One frame holds a whole syringe pump on a flat deck. Take x along the frame, y to its rear and z up from the deck, with the frame's front face at y 0. A 12 mm guide rail, 75 mm long, stands on that face at x 0, with M3 screws at z 13.5, 38.5 and 63.5. The syringe is upright at (0, −27) and pushes up into a valve. The valve's axis is level along x at y −27, z 111; it mounts at x 29 with a NEMA 11 motor behind. A NEMA 17 motor stands at (58, −27), face down at z 60, and needs ±0.9 mm of adjustment along y. An M5 × 0.5 sensor looks forward at x 24, z 37. The deck has M4 threads for the frame at (−7, 16) and (16, 16). Dosing takes 20 N and the frame must give little under it; a stalled motor pushes 300 N, which must not break it. 600 frames a year.

Rail, motor and valve sit on three faces at right angles, and the dosing force runs in a loop between them. One 3 mm sheet of S235 holds all three: laser cut, with three bends for foot, motor shelf and valve tab, then black zinc plated. Steel is three times as stiff as aluminium at the same thickness.

A slot parts the shelf from the rail's upright so that each can bend its own way. A relief under the valve tab ends in a round hole, which leaves a neck 26 mm wide as the weakest section.

At 300 N the neck is bent both ways: 300 × 28.5/39 = 219 MPa, plus 300 × 51/338 = 45 MPa, plus 4 MPa of pull. The corner's 268 MPa is above the 235 MPa yield, so a stall may leave a small set, but the section as a whole holds. Dosing at 20 N gives 18 MPa.

The motor's holes are slots with ±0.9 mm of float along y, so the nut can set the screw's distance from the rail before tightening.

The model, in FreeCAD:

```python
"""Pump frame."""

import math

import FreeCAD as App
import Part
from FreeCAD import Vector

SIDES = (-1, 1)
CLEAR = {2.5: 2.9, 3: 3.4, 4: 4.5}
X, Y, Z = Vector(1, 0, 0), Vector(0, 1, 0), Vector(0, 0, 1)

RAIL_PITCH = 25
NEMA17, NEMA11 = (42.3, 31, 3), (28, 23, 2.5)  # side, hole pitch, thread
PILOT_D = 22
FRAME_T, FRAME_X, FRAME_SPLIT, FRAME_FOOT, FRAME_H, SHELF_Z, SHELF_L = 3, (-14, 81), 33, 26, 84, 60, 49
FRAME_NECK = (36.5, 64)  # carries the valve against the stalled motor
FRAME_SCREWS = [Vector(x, 16, 0) for x in (-7, 16)]
PUMP_RAIL_L = 75
PUMP_SCREW_X = 58
SYRINGE_Y = -27
STROKE = 31
PUMP_RAIL_SCREWS = [Vector(0, 0, 1 + PUMP_RAIL_L / 2 + k * RAIL_PITCH) for k in (-1, 0, 1)]
MOTOR_FLOAT = 0.9  # tightened in its slots where the nut has centred it
ARM_H = 13
PUMP_SENSOR = Vector(24, 0, ARM_H / 2 + STROKE - 0.5)
VALVE_X = 29
VALVE_Z = 111
VALVE_S = 32
VALVE = Vector(VALVE_X, SYRINGE_Y, VALVE_Z)


def grid(pitch):
    return [(sx * pitch / 2, sy * pitch / 2) for sx in SIDES for sy in SIDES]


def line(a, b):
    return Part.LineSegment(a, b).toShape()


def arc(a, b, c):
    return Part.Arc(a, b, c).toShape()


def bent(t, start, corner, end, along):
    """Sheet along a centre line, bent to an inside radius of one thickness."""
    u = (start - corner).normalize()
    v = (end - corner).normalize()
    centre = corner + (u + v) * (1.5 * t)
    middle = (u + v) * (1 / math.sqrt(2))
    outer = [centre - v * (2 * t), centre - middle * (2 * t), centre - u * (2 * t)]
    inner = [centre - u * t, centre - middle * t, centre - v * t]
    a, b = start - v * (t / 2), start + v * (t / 2)
    c, d = end - u * (t / 2), end + u * (t / 2)
    wire = Part.Wire([
        line(a, outer[0]), arc(*outer), line(outer[2], c), line(c, d),
        line(d, inner[0]), arc(*inner), line(inner[2], b), line(b, a),
    ])
    return Part.Face(wire).extrude(along)


def slot(x, y, z, length, d, depth):
    """Slot along y, length between its end centres."""
    r, h = d / 2, length / 2
    a, b = Vector(x + r, y + h, z), Vector(x - r, y + h, z)
    c, e = Vector(x - r, y - h, z), Vector(x + r, y - h, z)
    wire = Part.Wire([
        arc(a, Vector(x, y + h + r, z), b), line(b, c),
        arc(c, Vector(x, y - h - r, z), e), line(e, a),
    ])
    return Part.Face(wire).extrude(Z * depth)


t, (front, rear) = FRAME_T, FRAME_X
low, top, tab = VALVE_Z - VALVE_S / 2 - 1, VALVE_Z + VALVE_S / 2 + 1, VALVE_X + t / 2
neck, side = FRAME_NECK

foot = bent(
    t,
    Vector(front, FRAME_FOOT, t / 2),
    Vector(front, t / 2, t / 2),
    Vector(front, t / 2, FRAME_H),
    X * (FRAME_SPLIT - front),
)
shelf = bent(
    t,
    Vector(FRAME_SPLIT + t, t / 2, FRAME_H),
    Vector(FRAME_SPLIT + t, t / 2, SHELF_Z - t / 2),
    Vector(FRAME_SPLIT + t, -SHELF_L, SHELF_Z - t / 2),
    X * (rear - FRAME_SPLIT - t),
)
valve_tab = bent(
    t,
    Vector(neck, t / 2, low),
    Vector(tab, t / 2, low),
    Vector(tab, SYRINGE_Y - VALVE_S / 2 - 1, low),
    Z * (top - low),
)

# the relief ends round
relief = arc(Vector(neck, 0, low), Vector(neck + t / 2, 0, low - t / 2), Vector(neck, 0, low - t))
outline = Part.makePolygon([
    Vector(neck, 0, low - t),
    Vector(front, 0, low - t),
    Vector(front, 0, SHELF_Z + 2 * t),
    Vector(side, 0, SHELF_Z + 2 * t),
    Vector(side, 0, top),
    Vector(neck, 0, top),
    Vector(neck, 0, low),
])
web = Part.Face(Part.Wire([relief] + outline.Edges)).extrude(Y * t)

frame = foot.multiFuse([shelf, valve_tab, web]).removeSplitter()

holes = [Part.makeCylinder(CLEAR[4] / 2, t, p, Z) for p in FRAME_SCREWS]
holes += [Part.makeCylinder(3 / 2, t, p, Y) for p in PUMP_RAIL_SCREWS]
holes.append(Part.makeCylinder(5 / 2, t, PUMP_SENSOR, Y))  # M5 x 0.5
holes.append(Part.makeCylinder((PILOT_D + 0.2) / 2, t, VALVE, X))
holes.append(Part.makeCylinder(
    (PILOT_D + 0.2 + 2 * MOTOR_FLOAT) / 2, t, Vector(PUMP_SCREW_X, SYRINGE_Y, SHELF_Z - t), Z
))
for dx, dy in grid(NEMA17[1]):
    holes.append(slot(PUMP_SCREW_X + dx, SYRINGE_Y + dy, SHELF_Z - t, 2 * MOTOR_FLOAT, CLEAR[3], t))
for dy, dz in grid(NEMA11[1]):
    holes.append(Part.makeCylinder(CLEAR[2.5] / 2, t, VALVE + Vector(0, dy, dz), X))

result = frame.cut(holes).removeSplitter()
Part.show(result)
```
